The front idler of a rubber-tracked mower sits on a slide inside a 50 x 50 mm square tube. A bolt at the tube's rear end pushes the slide forward to tighten the track. The part wanted here gives that bolt its hold.

- It closes the tube's rear end, centred on the tube's axis.
- The tube lies on a flat beam; the part may rest on the beam too, 25 mm below the axis.
- The bolt is M16 and runs along the axis. A jam nut, 24 mm across flats, locks it from behind.
- Thrust on the bolt: 2 kN from track tension, and up to 6.5 kN when the machine reverses at full pull.
- The bolt is turned by spanner, outdoors, in mud.
- Needed: 300 a year.

The thrust goes from the bolt's thread into the tube, so a thick tapped plate is enough. It is laser-cut from 16 mm S235, then drilled and tapped M16 through its centre.

The thickness gives one bolt diameter of thread. At 6.5 kN the shear in the thread is about 6,500 / (π x 14.7 x 16 / 2) = 18 MPa, so the plate needs no separate nut or insert.

The outline is 50 x 50 mm with 4 mm corners. It is as wide and as high as the tube, so its lower edge rests on the beam and it can be welded to both. The flat rear face is the jam nut's seat. The thread is masked when the welded frame is powder coated, or the bolt would bind.

CAD program (CadQuery, mm):

```python
"""Slide end."""

import cadquery as cq

TUBE = 50
TUBE_R = 4
SLIDE_END_T = 16

result = (
    cq.Workplane("XY")
    .rect(TUBE, TUBE)
    .extrude(SLIDE_END_T)
    .edges("|Z")
    .fillet(TUBE_R)
    .faces(">Z")
    .workplane()
    .hole(16)  # M16
)
```
